- Joins a small brushless motor to the back of a planetary reducer, and seats the rotor's front bearing.
- Datum: the reducer's rear face, z = 0; the motor lies below.
- Reducer: centring recess 12 across, 1.7 deep; four M2 threads, 4 deep, on 17 at 0, 90, 180 and 270°.
- Bearing: 9 outside, 4 wide, top at z 0, inner ring 5.6 across. Its outer ring slides in, and a spring pushes it upward with 15 N. The 3 mm shaft end goes on into the reducer.
- Motor cup: outside 28, bore 25.03, rim at z −1. Four M2 screws come through its wall at z −3, at 45° to the reducer's screws.
- Windings begin at z −6.
- Torque 0.06 N m, up to about 2,400 rpm. 800 a year.
- Motor and reducer must come apart again.

Everything here turns on one axis: reducer, bearing and motor cup. I turn spigot, bearing seat and pilot from 6061 in one chucking, so they run true to each other. The screw holes follow on the mill and in a jig.

A pilot of 11.98 mm, 1.5 high, enters the reducer. The bearing's bore is 9.02 mm, so the outer ring can slide, and a lip with a 7.6 mm opening stops that ring while the inner one turns free.

The flange is 5 mm deep, which leaves 1 mm to the windings. Its upper 1 mm is a 28 mm rim for the cup to butt on. Below that the spigot is 25.01 mm, a slip fit, so nothing is pressed.

Screws to the reducer are sunk 3.1 mm from below. Those of the cup enter from the side, in the gaps between them; their drillings end about 2 mm short of the bearing.

The model, in FreeCAD:

```python
"""Motor flange. Z = 0 is the face against the reducer."""

import math
import FreeCAD as App
import Part
from FreeCAD import Vector

CAP_H = 7.5
BODY_H = 53
LEAD = 0.3  # lead-in of the bearing's bore, the spigot and the pilot
PITCH = {2: 0.4, 2.5: 0.45, 3: 0.5, 12: 1.5}
CLEARANCE = {2: 2.4, 2.5: 2.9}
COUNTERBORE = {2: 4.2, 2.5: 4.8}
DRILL_ANGLE = 118
REDUCER_WALL = 3
FRONT_BEARING = (4, 9, 4, 5.6)  # 684
RING_PLAY = 0.02
REDUCER_L = 20
REDUCER_PCD = 17
PILOT_D = 12
PILOT_H = 1.5
PILOT_PLAY = 0.02
REAR_ANGLES = (0, 90, 180, 270)  # the reducer's threads for this flange
STATOR_D = 25
GLUE_GAP = 0.03
MOTOR_D, FLANGE_T, FLANGE_RIM, FLANGE_PLAY, FRONT_LIP_D = 28, 5, 1, 0.02, 7.6
SMALL_M = 2
MOTOR_SINK = 3.1
SIDE_ANGLES = (45, 135, 225, 315)
SIDE_THREAD = 4.4
SIDE_DRILL = 5.6
HEAD_Z = CAP_H + BODY_H
REDUCER_Z = HEAD_Z - REDUCER_WALL
MOTOR_Z = REDUCER_Z - REDUCER_L
SIDE_Z = MOTOR_Z - (FLANGE_RIM + FLANGE_T) / 2
OVERCUT = 1  # the side threads' cutters start this far outside the spigot


def on_circle(diameter, angles=(45, 135, 225, 315)):
    return [(diameter / 2 * math.cos(math.radians(a)), diameter / 2 * math.sin(math.radians(a))) for a in angles]


def round_the_motor(radius, z):
    """The places of the housing's screws; Z of each points outward."""
    outward = App.Placement(Vector(radius, 0, z), App.Rotation(Vector(0, 1, 0), 90))
    return [App.Placement(Vector(0, 0, 0), App.Rotation(Vector(0, 0, 1), a)) * outward for a in SIDE_ANGLES]


def drill_point(d):
    return d / 2 / math.tan(math.radians(DRILL_ANGLE / 2))


def turned(*profile):
    """A solid of revolution about Z through (radius, z) points."""
    points = [Vector(r, 0, z) for r, z in profile]
    face = Part.Face(Part.makePolygon(points + points[:1]))
    return face.revolve(Vector(0, 0, 0), Vector(0, 0, 1), 360)


def tapped_hole(m, thread, drill):
    """A blind thread at its major diameter, over its tap drill."""
    core = m - PITCH[m]
    return turned((0, OVERCUT), (m / 2, OVERCUT), (m / 2, -thread), (core / 2, -thread), (core / 2, -drill), (0, -drill - drill_point(core)))


spigot, bearing, pilot = (STATOR_D + GLUE_GAP - FLANGE_PLAY) / 2, (FRONT_BEARING[1] + RING_PLAY) / 2, (PILOT_D - PILOT_PLAY) / 2
thread = tapped_hole(SMALL_M, SIDE_THREAD, SIDE_DRILL)
flange = turned((bearing + LEAD, -FLANGE_T), (bearing, LEAD - FLANGE_T), (bearing, 0), (FRONT_LIP_D / 2, 0), (FRONT_LIP_D / 2, PILOT_H), (pilot - LEAD, PILOT_H), (pilot, PILOT_H - LEAD), (pilot, 0),
                (MOTOR_D / 2, 0), (MOTOR_D / 2, -FLANGE_RIM), (spigot, -FLANGE_RIM), (spigot, LEAD - FLANGE_T), (spigot - LEAD, -FLANGE_T))
for x, y in on_circle(REDUCER_PCD, REAR_ANGLES):
    base = Vector(x, y, -FLANGE_T)
    flange = flange.cut(Part.makeCylinder(CLEARANCE[SMALL_M] / 2, FLANGE_T, base))
    flange = flange.cut(Part.makeCylinder(COUNTERBORE[SMALL_M] / 2, MOTOR_SINK, base))
for place in round_the_motor(spigot, SIDE_Z - MOTOR_Z):
    flange = flange.cut(thread.transformed(place.toMatrix()))

result = flange
Part.show(result)
```
